- For drawing a 0.7 kg power supply out of its rack bay with one finger; a 14 mm cord strap is also wound on it.
- Datum: the fan's axis at the case's rear face; distances in mm.
- It shares the fan's four screws: holes 32 apart in a square, 4 mm screws with 7.6 mm heads.
- Fan outlet: guard openings reach radius 17.8; the hub, radius 10, passes no air.
- Pull: 100 N straight rearward.
- Room: the bay ends 20.2 above the axis; a released latch tab comes within 25 of the axis on one side. On that side the mains inlet's flange, 3 thick, starts 20.25 from the axis.
- Warm exhaust air, up to 60 °C. V-0 plastic. The mould may have no side slides.
- 300,000 a year.

A loop on a ring-shaped plate lets the air out through the middle. The plate's 36 mm opening clears the guard's slots, and the grip's tip, about 9.5 mm wide, crosses in front of the 20 mm hub. Its legs, up to 12 mm wide, still stand in front of about a quarter of the slots.

The opening also solves the moulding. The loop's feet are 33 mm apart inside, so the core that forms the inside of the loop passes through the opening and no slide is needed. The loop's sides taper by 3° for release. Inside it a finger has about 16 mm at the tip and 33 mm at the feet.

I use PA6 with 30 % glass, V-0, for strength in warm air. The weak place is the plate's rim beside each foot, about 3 × 2.5 mm. Each side of a foot carries 25 N. The rim sees about 25 MPa if the screw heads clamp it fully and about 80 MPa if they don't, so the pull has to be tested. The grip's outer edges are rounded by 2.4 mm.

CAD program (FreeCAD, mm):

```python
"""Handle, on its back: the origin is the fan's axis at the case's rear face, z points rearward and y up."""

import math

import FreeCAD as App
import Part
from FreeCAD import Vector

FAN = 40
FAN_PITCH = 32
FAN_SCREW = 4
HANDLE_PLATE, HANDLE_T = (40.2, 40), 2.5
HANDLE_BORE = 36
GRIP_W, GRIP_EDGE = 12, 2.4  # the loop's width and its rounded edges
GRIP_REACH, GRIP_L, GRIP_T, GRIP_DRAFT = 29, 22, 3.2, 3


def grip_arch(inset):
    """The handle's loop in y, z, so far inside its outer face."""
    root, tip = HANDLE_PLATE[1] / 2 - 0.3 - inset, GRIP_L / 2 - inset
    top = GRIP_REACH - inset
    points = [(-root, HANDLE_T), (root, HANDLE_T), (tip, top), (-tip, top), (-root, HANDLE_T)]
    profile = Part.makePolygon([Vector(-GRIP_W, y, z) for y, z in points])
    arch = Part.Face(profile).extrude(Vector(2 * GRIP_W, 0, 0))
    corners = [
        e for e in arch.Edges
        if abs(e.CenterOfMass.x) < 1 and e.CenterOfMass.z > HANDLE_T + 1
    ]
    return arch.makeFillet(5 - inset, corners)


def grip_taper():
    """The loop's width, with its draft."""
    foot = GRIP_W / 2
    head = foot - GRIP_REACH * math.tan(math.radians(GRIP_DRAFT))
    top = HANDLE_T + GRIP_REACH
    points = [(-foot, HANDLE_T), (foot, HANDLE_T), (head, top), (-head, top), (-foot, HANDLE_T)]
    profile = Part.makePolygon([Vector(x, FAN, z) for x, z in points])
    return Part.Face(profile).extrude(Vector(0, -2 * FAN, 0))


grip = grip_arch(0).common(grip_taper())
rims = [
    e for e in grip.Edges
    if abs(e.CenterOfMass.x) > 1 and e.CenterOfMass.z > HANDLE_T + 1
]
grip = grip.makeFillet(GRIP_EDGE, rims).cut(grip_arch(GRIP_T))

width, height = HANDLE_PLATE
plate = Part.makeBox(width, height, HANDLE_T, Vector(-width / 2, -height / 2, 0))
uprights = [e for e in plate.Edges if abs(e.CenterOfMass.z - HANDLE_T / 2) < 1e-6]
plate = plate.makeFillet(1, uprights)

holes = [Part.makeCylinder(HANDLE_BORE / 2, HANDLE_T + 2, Vector(0, 0, -1))]
for x in (-FAN_PITCH / 2, FAN_PITCH / 2):
    for y in (-FAN_PITCH / 2, FAN_PITCH / 2):
        holes.append(Part.makeCylinder((FAN_SCREW + 0.2) / 2, HANDLE_T + 2, Vector(x, y, -1)))
plate = plate.cut(holes)

result = plate.fuse(grip).removeSplitter()
Part.show(result)
```
